- Closes the belt pocket in the rear face of an actuator's bearing case, and comes off for belt changes.
- Datum: screw axis on the rear face; y points to the motor.
- The pocket is 22 mm wide from y = -11 to 28, then 35 mm wide to y = 64.
- The turning screw and its nut end 2 mm below the rear face.
- The rear face may stand on a bench, so nothing may project.
- Leave access to 5 mm screw bores at (±18, 68) and 7.5 mm bores at (±11.5, -17.5).
- Two more 7.5 mm screw bores open into the rear face at (±17, 17); their screws go in before the lid.
- The case is 45 mm wide and runs from y = -22.3 to 72.5.
- No working load, only knocks; dusty air.
- Quantity: 1,200 yearly.

A flat cover needs no tool of its own, so I laser cut it from 5052-H32 sheet, then countersink and anodise it. At 1.5 mm thick and sunk flush, it clears the turning nut by 0.5 mm.

The outline follows the pocket: 33 mm wide round the screw and 41 mm round the motor pulley, which leaves a land to rest on all round. The lid partly covers the bores at (±17, 17), so it must come off before their screws can be undone; between these bores and the pocket the land is still 2.25 mm wide. Beyond the motor it narrows to a 27 mm tongue. This keeps the two upper screw bores free, so the neighbouring cover can be removed with the belt still enclosed.

Six M2 countersunk screws hold it. Two are in the tongue, two beside the step in width and two near the screw, so both ends and the middle are held down.

The part in CadQuery (millimetres):

```python
"""Belt lid."""

import cadquery as cq

CLEAR = {2: 2.4, 2.5: 2.9, 3: 3.4, 4: 4.5, 5: 5.5, 6: 6.6}  # ISO 273 medium
SUNK_HEAD = 2.24  # head of an ISO 10642 screw, in diameters
LID_T = 1.5
LID_NARROW, LID_WIDE = (33, -12.5, 21.5), (41, 21.5, 63.5)
LID_NOSE = (27, 60, 71)
LID_SCREWS = [(13.3, -6), (-13.3, -6), (-15.5, 25), (15.5, 25), (10.8, 67.8), (-10.8, 67.8)]
SMALL_THREAD = 2


def both_sides(right):
    """A closed outline from its right half, which runs toward +y."""
    return [*right, *[(-c[0], *c[1:]) for c in reversed(right)]]


LID_R = 3.2


def lid_outline():
    """The belt lid, as (x, y, radius) corners."""
    (a, y0, _), (b, y1, y2), (c, _, y3) = LID_NARROW, LID_WIDE, LID_NOSE
    return both_sides([(a / 2, y0, LID_R), (a / 2, y1, 0.5), (b / 2, y1, LID_R),
                       (b / 2, y2, LID_R), (c / 2, y2 + 3, 0.5), (c / 2, y3, LID_R)])


lid = cq.Workplane("XY").polyline([c[:2] for c in lid_outline()]).close().extrude(LID_T)
for x, y, radius in lid_outline():
    lid = lid.edges(cq.selectors.NearestToPointSelector((x, y, LID_T / 2))).fillet(radius)

# The screws are sunk into the underside, where the workplane's y runs toward -y
lid = (
    lid.faces("<Z")
    .workplane(origin=(0, 0, 0))
    .pushPoints([(x, -y) for x, y in LID_SCREWS])
    .cskHole(CLEAR[SMALL_THREAD], SUNK_HEAD * SMALL_THREAD, 90)
)

result = lid
```
